A cupboard door has a mirror of 1.6 kg set in an oak frame, and a raised moulding down each side has to cover the gap and stop the glass from falling forward. From the door's centreline, the sight line is wanted at 148, the glass ends at 160, the frame's upright begins at 162 and a key plate on it begins at 169; the glass comes up level with the frame's face at the sight line. In height the sight runs from 58 to 424 above the door's lower edge, and at both ends a level moulding of the same section turns the corner, away inward along the mirror's edge. That makes 40 pieces a year, in a style of about 1750.

Oak, with its grain along the upright, can be glued to it for its whole length, because both move alike. The strip is 20 wide: 14 reach over the gap and the glass, and 6 lie on the frame as the glue face. That ends it at 168, just clear of the key plate.

Both edges are 3 thick. Small hollows lead up to flats at 5, and between them a half-round bead of radius 4 rises to 9. Everything can be cut from above with ball and round-over cutters.

Both ends are mitred at 45° and the piece is longer on the outside: 366 at the sight line, 406 at the outer edge. The glue face is about 6 × 400 = 2,400 mm², ample for glass that weighs 16 N when the door lies on its face.

CAD program (OpenSCAD, mm):

```openscad
// Side moulding, lying on its back: x runs along the sight line from one end of it, y outward from the sight line, z forward from the frame's face.

$fn = 96;

GAP = 1;
OVER = 50;  // run-out of open cuts
SPRING = 484;
RAIL = 44;
DOOR_H = SPRING - 2 * GAP;
OVERHANG = 14;
MOULDING_W = 20;
SIGHT_LOW = RAIL + OVERHANG;
SIGHT_HIGH = DOOR_H - RAIL - OVERHANG;

length = SIGHT_HIGH - SIGHT_LOW;
start = 1;
end = 1;
eps = 1;

// points of an arc about c, both ends included
function arc(c, r, from, to) =
    let (n = ceil($fn * abs(to - from) / 360))
    [for (i = [0:n]) let (a = from + (to - from) * i / n) c + r * [cos(a), sin(a)]];

module profile() {
    polygon(concat(
        [[0, 0], [MOULDING_W, 0], [MOULDING_W, 3]],
        arc([18, 5], 2, 270, 180),
        arc([11, 5], 4, 0, 180),
        arc([3, 5], 2, 0, -90),
        [[0, 3]]
    ));
}

wide = MOULDING_W + 1;

module mitres() {
    translate([0, 0, -eps])
        linear_extrude(OVER)
            polygon([
                [start, -1],
                [length - end, -1],
                [length + end * wide, wide],
                [-start * wide, wide]
            ]);
}

intersection() {
    translate([-OVER, 0, 0])
        rotate([90, 0, 90])
            linear_extrude(length + 2 * OVER)
                profile();
    mitres();
}
```
